This piece closes the high end of a robot's hood on a sloping solar table. Crews bump and grab it when they carry the robot.

Datum: the hood's end edge, with depth counted inward; X from the centre, Z from the module frames.

- Hood outside: sides at X ±230 from Z 18 to 107.6, then chamfers to X ±145 at Z 202, and a flat top.
- A foam strip on top and chamfers, 62 to 77 deep, must be squeezed to 2.8 mm. Standoffs set that gap at X ±92, 19 deep, with M5 threads.
- M5 nuts in the hood's sides, 46 deep, Z 75.
- Drive shafts inside reach the hood's end edge.
- A fixed antenna, 23 mm in diameter, passes through at X -60, 20 deep. The cover must lift off over it. A foam ring glued under the cover, 38 x 22 x 4 mm, seals round it.
- Rain comes down the slope. Open below.
- 300 needed a year.

Rain runs from this piece onto the hood, so it laps over the hood like a roof tile. I use 1 mm 304 stainless, polished: it takes knocks and has no paint to chip.

One six-sided plate with five folded flanges makes the cap, without a forming tool. The plate's outer face stands 4 mm beyond the hood's edge, which leaves 3 mm to the shafts. The flanges are 82 mm deep overall, so they reach 78 mm over the hood and cover the whole foam strip with 1 mm to spare.

Top and chamfer flanges lie 2.8 mm off the hood, as the standoffs set it. The side flanges lie directly on the hood and are pulled flat by their screws. The antenna hole is 27 mm, 2 mm clear all round, so the sheet lifts off without touching the antenna; only the foam ring slides along it. The remaining holes are 5.5 mm, for M5.

Flanges no wider than their bends don't meet at the cap's four bent corners: slots up to 2 mm wide then run along their whole depth and let rain in. So the flanges' straight legs are 0.5 mm wider at each of these corners, which leaves less than 0.3 mm between their inner edges, and the corners are TIG-welded shut, bends included, and polished. The program leaves the welds out.

Crews grab the free edges, and bare 1 mm sheet cuts hands. They are all deburred and rounded to 0.3 mm, which the program doesn't draw.

CAD program (CadQuery, mm):

```python
"""Upper end cover.

Y is the brief's Z. Z counts inward from the plate's outer face, which lies 4 outside the hood's end edge.
Constants that end in _Y count up the slope from the table's middle; the hood's end edge lies at 1746 there.
"""

import math
import cadquery as cq

HOOD_W, HOOD_TOP, HOOD_H, HOOD_FOOT, HOOD_CHAMFER = 460, 290, 202, 18, 48
HOOD_T = 1.2
COVER_Y, COVER_T = 1750, 1
HIGH_COVER_DEPTH = 82
CORNER_EAR = 0.5  # widens the flanges' legs, which leaves less than 0.3 between them to weld shut
LAP_POST_L = 4
LAP_GAP = LAP_POST_L - HOOD_T
HIGH_COVER_TOP = HOOD_H + LAP_GAP + COVER_T
COVER_SCREW_X, COVER_SCREW_Y = 92, 1727
SIDE_SCREW_Z = 75
HIGH_LAP_Y = 1700
ANTENNA_X = -60
ANTENNA_Y = 1726
ANTENNA_HOLE = 27
CLEAR = {3: 3.2, 4: 4.5, 5: 5.5, 6: 6.6, 8: 9}  # clearance holes
SIDES = (-1, 1)


def hood_outline(grow=0, side=0):
    """The hood's outer section from left to right; top and chamfers moved out by grow, the side walls by side."""
    half, top = HOOD_W / 2 + side, HOOD_H + grow
    flat = HOOD_TOP / 2 + grow * math.tan(math.radians(HOOD_CHAMFER / 2))
    shoulder = top - (half - flat) * math.tan(math.radians(HOOD_CHAMFER))
    return [(-half, HOOD_FOOT), (-half, shoulder), (-flat, top), (flat, top), (half, shoulder), (half, HOOD_FOOT)]


def flange(middle, out, fold, width, t, leg, ears=0):
    """A square bend of inner radius t and its straight leg. It starts at an edge of the sheet's inner face, runs on toward out and turns toward fold; ears widen the leg."""
    root = cq.Plane(origin=middle, xDir=out, normal=cq.Vector(out).cross(cq.Vector(fold)))
    s = math.sqrt(0.5)
    return (
        cq.Workplane(root)
        .moveTo(0, -t)
        .threePointArc((2 * t * s, t - 2 * t * s), (2 * t, t))
        .lineTo(t, t)
        .threePointArc((t * s, t - t * s), (0, 0))
        .close()
        .extrude(width / 2, both=True)
        .moveTo(1.5 * t, t + leg / 2)
        .rect(t, leg)
        .extrude(width / 2 + ears, both=True)
    )


def cover_shell(grow, side, depth):
    """Six-sided end plate on XY with five flanges folded up, and the four corners between them TIG-welded shut."""
    # The welds and the 0.3 rounding of all free edges are not drawn
    bend = 2 * COVER_T
    points = hood_outline(grow - bend, side - bend)
    shell = cq.Workplane("XY").polyline(points).close().extrude(COVER_T)
    outline = [cq.Vector(x, y, 0) for x, y in points]
    for a, b in zip(outline, outline[1:]):
        way = (b - a).normalized()
        middle = (a + b) * 0.5 + cq.Vector(0, 0, COVER_T)
        shell = shell.union(flange(middle, (-way.y, way.x, 0), (0, 0, 1), (b - a).Length - 0.4, COVER_T, depth - bend, ears=CORNER_EAR))
    # the side legs end level with the hood's foot
    below = cq.Workplane("XY", origin=(0, HOOD_FOOT - CORNER_EAR, bend)).box(2 * HOOD_W, 2 * CORNER_EAR, depth, centered=(True, True, False))
    return shell.cut(below.translate((0, -CORNER_EAR + 0.0, 0)) if False else below.translate((0, 0, 0)))


cover = cover_shell(HIGH_COVER_TOP - HOOD_H, COVER_T, HIGH_COVER_DEPTH)
side_holes = (
    cq.Workplane("YZ", origin=(0, SIDE_SCREW_Z, COVER_Y - HIGH_LAP_Y))
    .circle(CLEAR[5] / 2)
    .extrude(HOOD_W, both=True)
)
top_holes = (
    cq.Workplane("XZ", origin=(0, HIGH_COVER_TOP, 0))
    .pushPoints([(s * COVER_SCREW_X, COVER_Y - COVER_SCREW_Y) for s in SIDES])
    .circle(CLEAR[5] / 2)
    .moveTo(ANTENNA_X, COVER_Y - ANTENNA_Y)
    .circle(ANTENNA_HOLE / 2)
    .extrude(2 * COVER_T, both=True)
)

result = cover.cut(side_holes).cut(top_holes)
```
